The front idler of a small rubber track sits in a fork that slides fore and aft between two frame walls, 124 mm apart. I need the bars that keep the fork from moving up or down, one above and one below it on each wall.

Take the idler axle as datum. The fork is 60 mm high, centred on the axle, and reaches from 178 mm behind it to 30 mm ahead. Its arms are 15.9 mm thick and run 0.5 mm off the walls. It can recoil 50 mm to the rear. The walls end 12 mm behind the axle. A 68 mm diameter spring lies on the centre line behind the fork.

The outer wall has plug-weld slots, 30 x 7 mm, centred 35 mm above and below the axle, at 77 and 207 mm behind it. One bar may see 6 kN when the nose drops off a kerb. Mud and water get in. Each machine has two such tracks, so eight bars. 480 a year.

The bar is a plain strip that does two jobs: it gives the fork a straight edge to slide on, and it passes 6 kN into the wall. I cut it by laser from 9.53 mm S355, which welds readily to the frame.

It is 220 mm long. Set from 17 to 237 mm behind the axle, it stops 5 mm short of the wall's front end and still covers the fork's rear at full recoil.

The 14 mm width covers 13.5 mm of the arm's edge and leaves the spring at least 14 mm clear. With the bar's centre 35.1 mm from the axle, the fork has 0.3 mm of play above and below. The 7 mm weld slots then fall on the 9.53 mm edge with metal to spare on both sides.

The plug welds alone don't hold the 6 kN. The idler's load comes on the bar's front end, 45 mm ahead of the front slot, and would bend the 14 x 9.53 mm section to about 1270 N/mm², against a yield of 355. Each bar therefore also gets a 6 mm fillet weld along its full length, on the side away from the fork, so its front end isn't left free. On the inner wall, which has no slots, this weld holds the bar alone.

The fork presses on average 7.25 mm off the wall, so 6 kN also tips the bar with 43.5 N m. If only the front 50 mm of the weld takes that, its 4.24 mm throat sees about 290 N/mm² in bending and 28 in shear, still below 355. A 5 mm fillet would see about 420 in bending.

The fillets are laid in short runs before the frame is closed, with a 60.6 mm spacer clamped between the upper and lower bars, so that the heat doesn't take up the fork's play.

There are no holes and no handed ends, so one piece fits all eight places.

The part in CadQuery (millimetres):

```python
"""Fork guide. x runs forward, with the idler axle at x = 937; y = 0 and z = 0 are the middle of the bar's width and thickness."""

import cadquery as cq

T10 = 9.53
GUIDE_X = (700, 920)
GUIDE_W = 14  # a 6 mm fillet weld joins the bar to the wall along its full length, on the side away from the fork

result = (
    cq.Workplane("XY", origin=(sum(GUIDE_X) / 2, 0, 0))
    .box(GUIDE_X[1] - GUIDE_X[0], GUIDE_W, T10)
)
```
